Design the flexible link between a rod-tip clip and its bell. The bell weighs 5 g, with its centre 14.3 mm beyond the rivet that joins it to the link.

Clip end: a flat steel tongue, 5 mm long, 4.27 mm wide and 0.5 mm thick. In the floor behind it is a 1 mm hole, 1.2 mm in from the tongue's root and 2.3 mm off the centre line. Bell end: a rivet shoulder 2.2 mm in diameter and 0.65 mm long, square to the link, between the rivet's head and a flat eye. The bell must turn there by hand and stay put, against 0.7 N mm of its own weight.

Held level, the link may not sag. Hanging down, it must swing when jerked sideways at 2 g, and it must recover from being bent over by 60 degrees and from a straight 5 N pull. Keep the rivet within 35 mm of the tongue's root. Used wet; 250,000 a year.

Bending alike in all directions calls for a coil, and not sagging calls for turns pressed together. With 1.5 N of initial tension they part at 1.5 × 2.28 = 3.4 N mm. The bell weighs on the free root with about 2 N mm, so it stands still at 1 g and swings at 1.7.

The wire is 0.55 mm stainless 301, the coil 5.1 mm across. A 5 N pull makes about 350 MPa in it. Its 4.0 mm bore is 0.3 mm under the tongue's diagonal, so it grips. The first turn steps out 1.45 mm, and its end hooks through the hole to take the pull.

A cone of 7.5 turns brings the wire in to 2.85 mm, where the last turn stands up as a loop of 2.4 mm bore. The loop rises 0.4 mm out of flat, and the shoulder leaves it 0.1, so it rubs and holds the bell. All this is one run on a CNC coiler, then stress relief. It stays unplated, as no bath gets between closed turns.

CAD program (CadQuery, mm):

```python
"""Stem: origin on the coil's axis in the middle of the first close turn, 0.28 mm beyond the tongue's root; z toward the bell, x along the rivet."""

import cadquery as cq
from math import ceil, cos, pi, radians, sin

STEM_WIRE = 0.55
STEM_PITCH = STEM_WIRE
STEM_D, TIP_D = 5.1, 2.85
BODY_TURNS, CONE_TURNS, TIP_TURNS = 42, 7.5, 1.5
STEM_ROLL = 20  # degrees from the tongue's width to the rivet's axis
HOOK_STEP, HOOK_RAMP = 1.45, 80  # the first turn steps out over the clip's floor, within so many degrees
HOOK_OVER, HOOK_UNDER = 15, 55  # degrees of the wire's end, above and below the hole that it is turned through
LOOP_BORE, LOOP_SHANK, LOOP_WRAP = 2.4, 1.1, 300  # the last turn stands up as a loop round the rivet
LOOP_RISE = 0.4  # it is set like a spring washer; drawn free, 0.3 into the rivet's head: 12 N, which hold 5 N mm
STEM_R, TIP_R, LOOP_R = (STEM_D - STEM_WIRE) / 2, (TIP_D - STEM_WIRE) / 2, (LOOP_BORE + STEM_WIRE) / 2
HOOK_START = -HOOK_UNDER - STEM_ROLL
BODY_WRAP = 360 * BODY_TURNS - HOOK_START - HOOK_UNDER - HOOK_OVER - HOOK_RAMP
HALF_TURNS = round(2 * CONE_TURNS)
c, s = cos(radians(HOOK_START)), sin(radians(HOOK_START))
STEM_START = [cq.Vector(STEM_R * c, STEM_R * s, -HOOK_STEP), cq.Vector(-s, c, 0), cq.Vector(-c, -s, 0)]
STEM_MOVES = [
    ("bend", HOOK_UNDER + HOOK_OVER, STEM_R, 0),
    ("bend", HOOK_RAMP, STEM_R, HOOK_STEP * 360 / HOOK_RAMP),
    ("bend", BODY_WRAP, STEM_R, STEM_PITCH),
    *[("bend", 180, STEM_R - (STEM_R - TIP_R) * (k + 0.5) / HALF_TURNS, STEM_PITCH) for k in range(HALF_TURNS)],
    ("bend", 360 * TIP_TURNS, TIP_R, STEM_PITCH),
    ("turn", 90),
    ("bend", 90, LOOP_R, 0),
    ("feed", LOOP_SHANK),
    ("bend", LOOP_WRAP, LOOP_R, LOOP_RISE * 360 / LOOP_WRAP),
]


def centre_line(start, moves):
    """Straights, arcs and coils of a formed wire, one turn at most to an edge."""
    at, heading, toward = start
    edges = []
    for move, size, *bend in moves:
        if move == "turn":
            toward = toward * cos(radians(size)) + heading.cross(toward) * sin(radians(size))
        elif move == "feed":
            edges.append(cq.Edge.makeLine(at, at + heading * size))
            at = at + heading * size
        else:
            radius, pitch = bend
            turns, axis = ceil(size / 360), heading.cross(toward)
            step, spans = radians(size / turns), 2 * ceil(size / turns / 45)
            for _ in range(turns):
                angles = [step * k / spans for k in range(spans + 1)]
                points = [
                    at + (heading * sin(a) + toward * (1 - cos(a))) * radius + axis * (pitch * a / (2 * pi))
                    for a in angles
                ]
                ahead = heading * cos(step) + toward * sin(step)
                if pitch:
                    edges.append(cq.Edge.makeSpline(points, tangents=[heading, ahead], scale=False))
                else:
                    edges.append(cq.Edge.makeThreePointArc(*points[:: spans // 2]))
                at, heading, toward = points[-1], ahead, axis.cross(ahead)
    return cq.Wire.assembleEdges(edges)


start = STEM_START
moves = STEM_MOVES
d = STEM_WIRE

at, heading, _ = start
result = (
    cq.Workplane(cq.Plane(origin=at, normal=heading))
    .circle(d / 2)
    .sweep(centre_line(start, moves), transition="transformed")
)
```
